The lowest cover of a wheeled reception robot: a wall round its wheels and castors that meets shoes and trolleys every day. Heights are from the floor, positions from the midpoint between the driven wheels.

- Covers from 34 to 158 mm. A rubber edge is glued under it, and a flat liner lies on top.
- Goes on from below, over the finished chassis.
- Castors sweep circles of 45.4 mm radius round (0, -224), (0, 240), (±158, -182) and (±155, 176), front being negative.
- The rubber edge reaches 9.5 mm inward and must clear them too.
- The body above is 542 mm wide, and reaches 266 mm forward and 296 mm back.
- The battery, 126 mm wide and 75 to 141 mm high, leaves to the rear. Two screw tabs beside it span 176 mm; their hatch fills the opening.
- Held by four lugs bonded inside.
- 120 a year, without hardened tooling.

A wall more than half a metre across, 120 times a year, suits vacuum forming: one simple mould and 6 mm ABS sheet, which takes knocks and bonds well to the lugs. The sheet over the foot, 0.27 m², has to cover 0.48 m² of wall and top, so it thins to 3.4 mm on average and to about 3 mm in the wall.

The form is a ring, open at top and bottom, so it passes over wheels and castors from below. It narrows upward by about 2.6°, which releases it from the mould, and then rounds in toward the body above.

The nose castor sets the front. It sweeps to 224 + 45.4 = 269.4 mm, and the rubber edge needs another 9.5 mm, so the wall stands about 282 mm forward at its foot. That leaves 3 mm.

The rear is notched by router, 188 mm wide and open at the top. This bares both screw tabs as well as the battery. The sill at 72 mm lies just below the pack, which slides straight out. The notch's lower corners have a radius of 10 mm. Only a strip 38 mm high is left under the notch, and each knock on it strains these corners; at 2.3 mm, less than the wall's thickness, ABS would crack there. At the tabs' outer edges the sill rises by only 0.8 mm, and the pack stays clear. The hatch's lower corners need the same 10 mm, or they would foul the notch; this is asked of the hatch's designer.

The model, in FreeCAD:

```python
"""Tub."""

import math
import FreeCAD as App
import Part
from FreeCAD import Vector

WALL = 3
TUB = [(10, 279, 283, 302, 2.6, 2.15), (80, 276, 280, 298, 2.6, 2.15), (142, 273, 277, 295, 2.6, 2.15), (153, 271, 275, 293, 2.6, 2.15),
       (160, 265, 269, 287, 2.6, 2.15), (168, 254, 258, 276, 2.6, 2.15), (176, 242, 246, 264, 2.6, 2.15)]
TUB_Z = (34, 158)
HATCH = dict(w=188, sill=72, r=10)  # r: knocks on the strip below would crack sharper corners


class Skin:
    """A smooth skin through rows of level sections, and the solids that lie a given depth inside it."""

    def __init__(self, rows):
        self.rows = sorted(rows)
        pairs = list(zip(self.rows, self.rows[1:]))
        steps = [math.hypot(b[0] - a[0], max(abs(v - u) for u, v in zip(a[1:4], b[1:4]))) for a, b in pairs]
        rates = [[(v - u) / h for u, v in zip(a, b)] for (a, b), h in zip(pairs, steps)]
        self.slopes, self.run = [rates[0], *rates], [0]
        for h in steps:
            self.run.append(self.run[-1] + h)
        for _ in range(30):  # settles to a cubic spline, whose curvature has no steps
            for k, (h, g) in enumerate(zip(steps, steps[1:])):
                self.slopes[k + 1] = [((3 * p - a) * g + (3 * q - b) * h) / (2 * (h + g))
                                      for p, q, a, b in zip(rates[k], rates[k + 1], self.slopes[k], self.slopes[k + 2])]
            for end, near in ((0, 1), (-1, -2)):
                self.slopes[end] = [2 * p - a for p, a in zip(rates[end], self.slopes[near])]

    def on(self, s, turn):
        k = max(i for i in range(len(self.rows) - 1) if i == 0 or self.run[i] <= s)
        h = self.run[k + 1] - self.run[k]
        t = (s - self.run[k]) / h
        wa, wp, wb, wq = (1 + 2 * t) * (1 - t) ** 2, t * (1 - t) ** 2 * h, t * t * (3 - 2 * t), t * t * (t - 1) * h
        z, half, front, rear, full_front, full_rear = (
            wa * a + wp * p + wb * b + wq * q for a, b, p, q in zip(*self.rows[k:k + 2], *self.slopes[k:k + 2]))
        across, ahead = math.sin(math.radians(turn)), math.cos(math.radians(turn))
        deep, n = (front, full_front) if ahead > 0 else (rear, full_rear)
        r = (abs(across) ** n + abs(ahead) ** n) ** (-1 / n)
        return Vector(half * across * r, -deep * ahead * r, z)

    def facing(self, s, turn):
        u = self.on(s, turn + 0.01) - self.on(s, turn - 0.01)
        v = self.on(s + 0.01, turn) - self.on(s - 0.01, turn)
        return u.cross(v).normalize()

    def point(self, s, turn, depth=0):
        return self.on(s, turn) - self.facing(s, turn) * depth if depth else self.on(s, turn)

    def station(self, z, turn, depth=0):
        """How far up the rows the skin reaches the height z."""
        low, high = 0, self.run[-1]
        below, above = (self.point(s, turn, depth).z - z for s in (low, high))
        if below >= 0 or above <= 0:
            return low if below >= 0 else high
        while True:
            s = (low * above - high * below) / (above - below)
            miss = self.point(s, turn, depth).z - z
            if abs(miss) < 0.002:
                return s
            low, below, high, above = (s, miss, high, above * 0.8) if miss < 0 else (low, below * 0.8, s, miss)

    def level(self, z, turn, depth=0):
        p = self.point(self.station(z, turn, depth), turn, depth)
        return Vector(p.x, p.y, z)

    def heights(self, z0, z1, depth, count):
        low, high = self.station(z0, 90, depth), self.station(z1, 90, depth)
        return [z0, *(self.point(low + (high - low) * k / count, 90, depth).z for k in range(1, count)), z1]

    def ring(self, z, depth=0, around=48):
        curve = Part.BSplineCurve()
        curve.interpolate(Points=[self.level(z, 180 + 360 * k / around, depth) for k in range(around)],
                          PeriodicFlag=True, Parameters=[float(k) for k in range(around + 1)])
        return Part.Wire(curve.toShape())

    def solid(self, z0, z1, depth=0, count=12):
        rings = [self.ring(z, depth) for z in self.heights(z0, z1, depth, count)]
        return Part.makeLoft(rings, True, False, False, 8)


tub_skin = Skin(TUB)

piece = tub_skin.solid(20, 168, 0, 20)
piece = piece.cut(tub_skin.solid(19, 169, WALL, 20))
piece = piece.common(Part.makeBox(700, 700, TUB_Z[1] - TUB_Z[0], Vector(-350, -350, TUB_Z[0])))

# the battery slides out here
hatch = Part.makeBox(HATCH["w"], 70, TUB_Z[1] + 1 - HATCH["sill"], Vector(-HATCH["w"] / 2, 250, HATCH["sill"]))
corners = [e for e in hatch.Edges if abs(e.CenterOfMass.z - HATCH["sill"]) < 0.001 and abs(e.Length - 70) < 0.001]
hatch = hatch.makeFillet(HATCH["r"], corners)
piece = piece.cut(hatch)

result = piece
Part.show(result)
```
